Design the axial impeller of a pool robot's suction pump. Datum: the front face of the shaft seal's housing, distances forward along the shaft, mm.

The motor's shaft is 8 across and ends at 14.3. From 2 to its end it has one flat, 3 from the centre, and there is an M3 thread in its end. The impeller runs in a round duct of 68 bore. Fixed vanes start at 23, round a centre body 24 across. They unscrew together with the duct's lower half, and the impeller then comes out downward.

It must move 15 m³/h forward against 8 kPa at 2,700 rpm, always turning clockwise as seen from the vanes, with 0.21 N m from the motor. The water has passed a 120 micron mesh, so fine sand comes through. The impeller has to come off with a screwdriver when hair winds round it. 20,000 a year.

I start from the flow. A 24 mm hub, equal to the centre body in front of it, and blades 66.4 across leave a ring of 3,000 mm². With a pitch of 44 mm and 45 turns a second, the blades sweep 0.044 x 45 = 2 m/s, or about 21 m³/h without slip. The 15 asked for is 70% of that, which leaves room for slip against the pressure. It remains to be tested.

The gap to the duct is about 0.8, small enough to limit leakage and large enough for sand. Glass-filled nylon keeps the 2.2 mm blades stiff at that gap.

Each of the four blades covers 66°, so none hides another and a two-part mould opens straight along the axis.

The hub's bore has a flat that takes the torque. A 3 mm web at its front rests on the shaft's end, and an M3 screw through it holds the impeller. The hub is cored out round the bore to keep its walls even.

CAD program (FreeCAD, mm):

```python
"""Impeller. Z runs forward along the shaft from the impeller's rear end, which lies 2 in front of the brief's datum."""

from math import cos, radians, sin, tan
import FreeCAD as App
import Part
from FreeCAD import Vector

draft = 0.6
outlet_d = 68
UP = Vector(0, 0, 1)


def spun(profile):
    """The (radius, height) outline, revolved about z."""
    points = [Vector(r, 0, h) for r, h in profile]
    return Part.Face(Part.makePolygon(points + points[:1])).revolve(Vector(0, 0, 0), UP, 360)


def polar(r, angle):
    return r * cos(radians(angle)), r * sin(radians(angle))


def turns(shape, count, start=0):
    return [shape.rotated(Vector(0, 0, 0), UP, start + 360 * k / count) for k in range(count)]


blades, blade_sweep, blade_rise, blade_t = 4, 66, 8, 2.2


def blade(low, high, tip=outlet_d / 2 - 0.8, root=10.8):
    """One blade between low and high, measured from its middle surface; a value of -20 or less is a plain height z."""
    rings = []
    for k in range(5):
        angle, z = blade_sweep * k / 4, 6 + blade_rise * k / 4
        points = [Vector(*polar(r, angle), z + h if h > -20 else h) for r, h in ((root, low), (tip, low), (tip, high), (root, high))]
        rings.append(Part.makePolygon(points + points[:1]))
    return Part.makeLoft(rings, True, False, False, 8)


top = 7.3 + blade_rise
impeller = spun([(0, 0), (6.6, 0), (6.8, top - 3), (9.7, top - 3), (9.9, 4.7), (12, 4.7), (11.85, top), (0, top)])

# under each blade the hub's draft turns round
under = blade(-21, 0, 14, 11).cut(Part.makeCone(11.6, 11.8, top, Vector(0, 0, 4)))
impeller = impeller.cut(turns(under, blades))
impeller = impeller.fuse(turns(blade(-blade_t / 2, blade_t / 2), blades)).removeSplitter()

# the shaft, its flat and the screw
bore = spun([(0, 0), (4.15, 0), (4.02, top - 5.8), (4.02, top - 3), (0, top - 3)])
flat = Part.Face(Part.makePolygon([
    Vector(-6, -6, 0),
    Vector(3.18, -6, 0),
    Vector(3.18 - top * tan(radians(draft)), -6, top),
    Vector(-6, -6, top),
    Vector(-6, -6, 0),
])).extrude(Vector(0, 12, 0))
impeller = impeller.cut([bore.common(flat), Part.makeCylinder(1.6, 20)])

result = impeller.removeSplitter()
Part.show(result)
```
